This part pads a rigid U-shaped cuff, open at the front, that holds a child's lower leg, 55 mm wide, in a walking exoskeleton. Heights are from the floor and depths from the ankle axis. The cuff is 72 mm wide inside, its back wall lies 35 mm behind with 29 mm corners, and it covers 88 to 148 mm at the sides. From 5 mm behind the axis its upper edge slopes down, to 131 mm at the back wall's inner face. M4 button heads, 2.2 mm high, stand inside at heights of 94 and 142 mm, 7 mm ahead, and at 76 mm, level with the axis on the bars below the cuff. A 25 mm wide strap end is riveted inside each wall at a height of 119 mm and reaches back to 5 mm ahead. The leg presses on the back with up to 330 N; 60 a year.

The screw heads set the thickness. With 4 mm foam and an 8 mm hole round each head, every head ends below the surface that the leg touches. That leaves 64 mm between the sides, room for a 55 mm leg and its clothing.

The liner is one piece, cut flat and glued into the cuff, so no joint lies behind the calf. Across the back it is 44 mm high, 1 mm more than the cuff. The peak push spreads over about 55 × 43 mm, the leg's width by the height of the wall behind the foam, or 0.14 MPa, which has to be tried for comfort.

At the sides it rises 1 mm past the cuff's upper edge and runs down to 65 mm, to cover the lower screws and the bare bars. Behind the sides its upper edge follows the cuff's slope, still 1 mm higher, from 149 mm at the sides to 132 mm at the back wall. A straight step down to 128 mm would leave up to 19 mm of hard wall bare in each rear corner and 3 mm across the back, where the calf can press on the edge. A notch, 26 mm high, leaves room for each strap end, so the strap lies on the cuff and doesn't form a ridge under the foam.

The part in CadQuery (millimetres):

```python
"""Shin liner."""

import cadquery as cq

KNEE_Z = 200
CUFF_WALL = 3
CUFF_FRONT = -24
SHIN_CUFF_R = 32
LINER_T = 4
RIVET_Y = -17
THIGH_CUFF_W = 93
STRAP_END = 12
SHANK_GAP = 78
SHIN_CUFF_SCREWS = [(-7, 94), (-7, 142)]
SHIN_CUFF_BACK = 38
SHIN_STRAP_Z = 119
HEEL_STRAP_Z = 76
SHIN_CUFF_TOP = 148

low, high, notch, foot = SHIN_STRAP_Z - 13, SHIN_STRAP_Z + 13, RIVET_Y + STRAP_END + 0.5, HEEL_STRAP_Z - 11
top = SHIN_CUFF_TOP + 1

horseshoe = (
    cq.Workplane("XY", origin=(0, CUFF_FRONT, 0))
    .box(SHANK_GAP - 2 * CUFF_WALL, SHIN_CUFF_BACK - CUFF_WALL - CUFF_FRONT, KNEE_Z, centered=(True, False, False))
    .edges("|Z and >Y")
    .fillet(SHIN_CUFF_R - CUFF_WALL)
    .faces("<Y or <Z or >Z")
    .shell(-LINER_T)
)

side_view = (
    cq.Workplane("YZ", origin=(-THIGH_CUFF_W, 0, 0))
    .polyline([
        (-15, foot), (5.5, foot), (5.5, 88), (40, 88), (40, 129),
        (5, top), (-22, top),  # its upper edge follows the cuff's slope, 1 higher
        (-22, high), (notch, high), (notch, low), (-22, low),
    ])
    .close()
    .extrude(2 * THIGH_CUFF_W)
    .edges("|X and <Z")
    .fillet(5)
    .edges(cq.selectors.NearestToPointSelector((0, 5, top)))
    .fillet(8)
    .edges(cq.selectors.NearestToPointSelector((0, -22, top)))
    .fillet(4)
)

holes = (
    cq.Workplane("YZ", origin=(-SHANK_GAP, 0, 0))
    .pushPoints([*SHIN_CUFF_SCREWS, (0, HEEL_STRAP_Z)])
    .circle(8 / 2)
    .extrude(2 * SHANK_GAP)
)

result = horseshoe.intersect(side_view).cut(holes)
```
